This arm turns a gearmotor's rotation into the push that lifts a 600 kg rack on a warehouse robot. The gearmotor's output flange is 72 mm across, with a 25 mm pilot that stands 8 mm proud and eight M8 threads, 16 deep, on a 56 mm circle. The connecting rod is 10 mm thick and runs on a pin 34 mm from the axis, its middle 27 mm from the flange's face. The pin has a press seat of 22.06 mm and, at its back end, a head 25 mm across and 2 thick that must not touch the flange. The rod's bush flange comes within 0.5 mm of this part. The rod pushes with up to 6.2 kN, and the torque is 207 N m. A fixed wall stands 59 mm from the axis. We need 300 a year, for dry indoor use.

The rod pushes 27 mm off the flange, so I want a stiff plate screwed flat, with no key to work loose. It is 20 mm C45, laser-cut to outline and milled from both sides. The outline tapers from a 38 mm radius at the hub to 18 at the pin, and its tip sweeps 52 mm from the axis, 7 clear of the wall.

The pin stands over one of the eight threads, so seven M8 screws hold it. At about 17 kN each and a friction of 0.15, they pass 7 x 17 x 0.15 x 28 = 500 N m against 207. Their counterbores are 8.5 deep, so the 8 mm heads lie below the face that the rod passes over.

The pin is pressed in from behind. A sink 26 mm across and 2.5 deep takes its head below the mounting face, and the head keeps it from working out toward the rod.

The part in build123d (millimetres):

```python
"""Crank. Screwed flat on the reducer's output flange; the rod runs over the sunk heads."""

import math
from build123d import *

ROD_SEAT = 22
ROD_SINK = (26, 2.5)
CRANK_R = 34
EYE_R = 18
LEVER_T = 20
CRANK_HUB = 38
CRANK_SINK = 8.5
LIFT_FLANGE_PCD = 56
LIFT_PILOT = 25
CLEAR = {3: 3.4, 4: 4.5, 5: 5.5, 6: 6.6, 8: 9, 10: 11}


def polar(radius, angle, about=(0, 0)):
    return about[0] + radius * math.cos(math.radians(angle)), about[1] + radius * math.sin(math.radians(angle))


def circle_of(diameter, count, start=0):
    return [polar(diameter / 2, start + k * 360 / count) for k in range(count)]


def bearing_to(a, b):
    return math.degrees(math.atan2(b[1] - a[1], b[0] - a[0]))


FLANGE_HOLES = circle_of(LIFT_FLANGE_PCD, 8)
CRANK_HOLES = FLANGE_HOLES[1:]  # the crank pin stands over the eighth


def tapered(a, ra, b, rb):
    """Two circles and the straight flanks between them."""
    along, flank = bearing_to(a, b), math.degrees(math.acos((ra - rb) / math.dist(a, b)))
    with BuildSketch() as outline:
        with BuildLine():
            Line(polar(ra, along - flank, a), polar(rb, along - flank, b))
            CenterArc(b, rb, along - flank, 2 * flank)
            Line(polar(rb, along + flank, b), polar(ra, along + flank, a))
            CenterArc(a, ra, along + flank, 360 - 2 * flank)
        make_face()
    return outline.sketch


with BuildPart() as crank:
    extrude(tapered((0, 0), CRANK_HUB, (CRANK_R, 0), EYE_R), amount=LEVER_T, dir=(0, 0, 1))
    Hole(LIFT_PILOT / 2)
    with Locations(Location((CRANK_R, 0, 0), (180, 0, 0))):
        CounterBoreHole(ROD_SEAT / 2, ROD_SINK[0] / 2, ROD_SINK[1])
    with Locations(*[(x, y, LEVER_T) for x, y in CRANK_HOLES]):
        CounterBoreHole(CLEAR[8] / 2, 7, CRANK_SINK)

result = crank.part
```
